Behind the domed plastic skin of a viewing flap sits a stiff back that blocks light and carries the flap's steel arms. That back is your part.

Heights are from the flap's turning axis, with the flap shut; x is from its centre line, all in mm.
- The skin's open back is a trapezium: half-width 94.9 at height 13.6, 70.3 at height 98.4, corner radius 6.4.
- Inside, the skin is a dome of 898 radius with its highest point at height 35.5. Posts can be cemented under it wherever you want to fix the skin; they are sawn from 7 rod.
- Two steel arms, 3 thick, are welded on at x ±40 and run up to height 70.
- A latch striker snaps into a 2.4 hole at height 94.5 and is pushed with 7 N.

With the flap open, a hand may lean on its top edge with 20 N. Build rate: 250 a year.

Steel arms call for a weldable plate, and steel is also opaque. I use 1.2 mm DC01, laser cut flat, welded to the arms and then powder coated.

The 20 N acts 28 mm beyond the arms' ends. If only 30 mm of plate round each arm carries it, that is about 40 MPa, so 1.2 mm is enough without folded edges.

The outline follows the skin's opening with 0.4 mm of play all round.

Four 2.4 mm holes take the screws into the posts. They lie on a circle of 82 mm radius round the dome's highest point. At that radius the dome has the same height and slope everywhere, so all four posts are sawn alike, with one mitre. Their angles put two near the lower corners and two near the upper ones. The fifth hole, on the centre line near the top, holds the striker.

The model, in build123d:

```python
"""Flap plate."""

from build123d import *

sheet = 1.2
pivot_z = 245.5
flap_rim = [(97, 12, 8), (71.5, 100, 8)]
flap_wall = 1.6
flap_play = 0.4
flap_apex = 35.5
boss_circle, boss_angles = 82, (-10, 42, 138, 190)
latch_z = 340


def rounded(corners, inset=0):
    """A polygon of (x, y, corner radius)."""
    with BuildSketch() as shape:
        Polygon(*[c[:2] for c in corners], align=None)
        for x, y, *radius in corners:
            if any(radius):
                fillet(shape.vertices().sort_by_distance((x, y, 0))[0], radius[0])
        if inset:
            offset(amount=-inset, kind=Kind.INTERSECTION)
    return shape.sketch


def mirrored(corners, inset=0):
    """The same from its right half."""
    return rounded([*corners, *[(-x, *rest) for x, *rest in reversed(corners)]], inset)


def holes(d, places, mode=Mode.SUBTRACT):
    with Locations(*places):
        Circle(d / 2, mode=mode)


flap_bosses = [Pos(0, flap_apex) * Rot(Z=a) * Pos(boss_circle, 0) for a in boss_angles]

with BuildPart() as back:
    with BuildSketch():
        add(mirrored(flap_rim, flap_wall + flap_play))
        holes(2.4, [*flap_bosses, Pos(0, latch_z - pivot_z)])
    extrude(amount=sheet)

result = back.part
```
